Four cables and hoses of up to 4 mm run through a hollow robot joint whose inner sleeve spins at up to 4,000 rpm, and this part must keep them from touching it. Measured back from the reducer's output face, the slow output ring has a 14 mm bore down to 9 mm, and the fast sleeve, also 14 mm in bore, runs from there to 64 mm. In front, the next link leaves a hole 18 mm across, right through its 12 mm wall. The output turns ±180° and the cables twist with it; there is no other load, the space is dry, and the yearly number is 200.

The guide has to be held by the slow ring alone and pass through the fast sleeve without touching it.

I turn it from 6061 in one chucking, so that the long thin end runs true to the seat. The flange is finished in a collet.

The seat is 14.04 mm across and about 7.5 mm long, a firm press, 0.04 mm tight, in the 14 mm output ring; it needs an arbor press. It stops before the spinning sleeve begins. A flange 17 mm across and 2 mm thick sets the depth and fits the 18 mm hole in front.

From there the tube is 13.2 mm outside, 0.4 mm clear of the sleeve all round. Its bore is 11.5 mm. Four 4 mm lines in a square need 9.7 mm, so they can still twist. That leaves a wall of 0.85 mm, enough for a part that carries only cables.

It runs 68 mm back, 4 mm past the sleeve's end. The bore's edges are chamfered.

The model, in CadQuery:

```python
"""J4 guide tube."""

import cadquery as cq

GRIP = 0.04
HUB_DEPTH = 7
J4_SLEEVE = (20, 14)
OUTSIDE, BORE, LENGTH, FLANGE = 13.2, 11.5, 68, 17

seat_d = J4_SLEEVE[1]

r, bore, held = OUTSIDE / 2, BORE / 2, (seat_d + GRIP) / 2
floor = -HUB_DEPTH - 2  # the level of the flexspline's bottom

# Profile of (radius, height)
profile = [
    (bore + 1, 2),
    (bore, 1),
    (bore, 0.3 - LENGTH),
    (bore + 0.3, -LENGTH),
    (r, -LENGTH),
    (r, floor + 0.5),
    (held, floor + 1.5),
    (held, 0),
    (FLANGE / 2, 0),
    (FLANGE / 2, 2),
]

guide = cq.Workplane("XZ").polyline(profile).close().revolve(360, (0, 0, 0), (0, 1, 0))

result = guide
```
